A pair of these jaws forms the adjustable slit of a vacuum monochromator, 0 to 3 mm wide and up to 20 mm high, and passes an f/6.5 beam from the lamp toward the carriers behind. Measured back from the slit edge, each jaw lies on the flat front of a moving carrier that starts at 2.5 mm and has two M1.6 threads at 4.5 mm, 15 mm apart, with screw heads 3 mm across and 1.6 mm high; the fitter must be able to set both edges parallel and touching at zero. There is 26.6 mm of room along the slit and 3.7 mm between carrier and height plates, screw heads included, the edges may meet under 5 N, and 120 jaws are needed a year for use at 10⁻⁶ mbar.

The edge must be straight, thin and hard enough to close on its partner. I use 420 stainless, laser cut with grinding stock, hardened, then ground on faces and edges.

The plate is 1.6 mm thick, but a square edge of that depth would cut into an f/6.5 beam by 1.6/13 ≈ 0.12 mm a side. A 45° bevel on the carrier's side leaves a land of 0.1 mm, which cuts in by only 0.008 mm. The bevel ends 1.5 mm back, before the carrier's face begins. Closing at 5 N puts 5/(26 × 0.1) ≈ 2 MPa on the land.

A length of 26 mm covers the 20 mm slit with 3 mm over at each end and still fits the room. The holes are 2.1 mm for M1.6 screws, so the jaw can shift 0.25 mm each way while it is set. The jaw is 9.5 mm wide, with its two rear corners cut off.

The model, in OpenSCAD:

```openscad
// Jaw.

$fn = 96;

CLEAR = 2.1;  // M1.6; the jaws shift on their screws, to be set parallel and shut at zero
JAW_W = 9.5;
JAW_L = 26;
JAW_T = 1.6;
JAW_CORNER = 4.5;
JAW_LAND = 0.1;
JAW_SCREWS = [[4.5, 7.5], [4.5, -7.5]];

eps = 0.01;

module outline() {
    polygon([
        [0, -JAW_L / 2],
        [JAW_W - JAW_CORNER, -JAW_L / 2],
        [JAW_W, -JAW_L / 2 + JAW_CORNER],
        [JAW_W, JAW_L / 2 - JAW_CORNER],
        [JAW_W - JAW_CORNER, JAW_L / 2],
        [0, JAW_L / 2]
    ]);
}

// bevel under the edge at x = 0, which leaves the land
module bevel() {
    c = JAW_T - JAW_LAND;
    rotate([90, 0, 0])
        linear_extrude(JAW_L + 2, center = true)
            polygon([[-eps, -eps], [c + eps, -eps], [-eps, c + eps]]);
}

module jaw() {
    difference() {
        linear_extrude(JAW_T)
            difference() {
                outline();
                for (p = JAW_SCREWS)
                    translate(p) circle(d = CLEAR);
            }
        bevel();
    }
}

jaw();
```
